- Job: carry a finger's push from the top of a toy drone down to a switch on its circuit board.
- Datum: top of the switch's plunger, on its axis, z up.
- Plunger: 3.5 mm across, free for 9.5 mm below the datum, travel 0.25 mm, pushed with about 2 N.
- Shell above: a 10.2 mm round hole. The shell's underside round the hole is at z 9.2 and its outer surface at about z 11.2.
- The board with its switch is fitted first, and the shell is lowered over it. The piece must stay in place before that and cannot come out afterwards.
- The shell must never hold the switch down, whatever the tolerances.
- Room: 8 mm round the axis between switch and shell.
- Dry use; 200,000 a year.

The travel is only 0.25 mm, so the main risk is a shell that presses the switch by itself. I put a flange of 11.8 mm under the 10.2 mm hole to keep the button captive, and leave 0.5 mm between flange and shell.

It is one ABS injection moulding. Its stem grips the plunger's top 2.5 mm in a bore of 3.42 mm, 0.08 mm under size. A 1 mm slit lets the stem spring open, so the plunger is held without glue and the button stays put while the shell comes down. A step in the bore rests on the plunger's end and takes the push.

The head is 9.8 mm across, 0.2 mm clear all round, and ends about level with the shell so that it is not easily pressed in a bag. A dish 0.3 mm deep guides the finger. The core continues up inside the head, but the plastic round it is still about 3.3 mm thick and may sink a little at the top.

The model, in CadQuery:

```python
"""Power button. Its axis is the z axis; the brief's datum, the top of the plunger, is at z = 43.8 here."""

import cadquery as cq

WALL = 1.05
RIB_DRAFT = 0.6
BUTTON_D = 9.8
BUTTON_TOP = 55.0
BUTTON_FLANGE_Z = 52.5
BUTTON_SLIT = (1, 5.5)
SPRUNG_PRESS = 0.08
BOARD_T = 0.8
MAIN_Z = 30
PLUNGER_D = 3.5
PLUNGER_TOP = 13


def button_low():
    return MAIN_Z + BOARD_T + PLUNGER_TOP - 2.5


def button_slit():
    """It lets the stem spring onto the plunger."""
    return (
        cq.Workplane("XY", origin=(0, 0, button_low() - 0.1))
        .rect(BUTTON_SLIT[0], BUTTON_D - 2)
        .extrude(BUTTON_SLIT[1] + 0.1, taper=RIB_DRAFT)
    )


r, low, bore, stem = BUTTON_D / 2, button_low(), (PLUNGER_D - SPRUNG_PRESS) / 2, PLUNGER_D / 2 + WALL + 0.1
button = (
    cq.Workplane("XZ")
    .polyline([
        (0, BUTTON_TOP - 1.6), (bore - 0.4, BUTTON_TOP - 1.6), (bore - 0.3, low + 2.5), (bore, low + 2.5),
        (bore, low + 0.3), (bore + 0.2, low), (stem - 0.1, low),
        (stem + 0.1, BUTTON_FLANGE_Z - WALL), (r + 1, BUTTON_FLANGE_Z - WALL), (r + 1, BUTTON_FLANGE_Z), (r, BUTTON_FLANGE_Z),
        (r, BUTTON_TOP - 0.2), (r - 0.3, BUTTON_TOP), (r - 1.4, BUTTON_TOP), (r - 1.8, BUTTON_TOP - 0.3), (0, BUTTON_TOP - 0.3),
    ])
    .close()
    .revolve(360, (0, 0, 0), (0, 1, 0))
    .cut(button_slit())
)

result = button
```
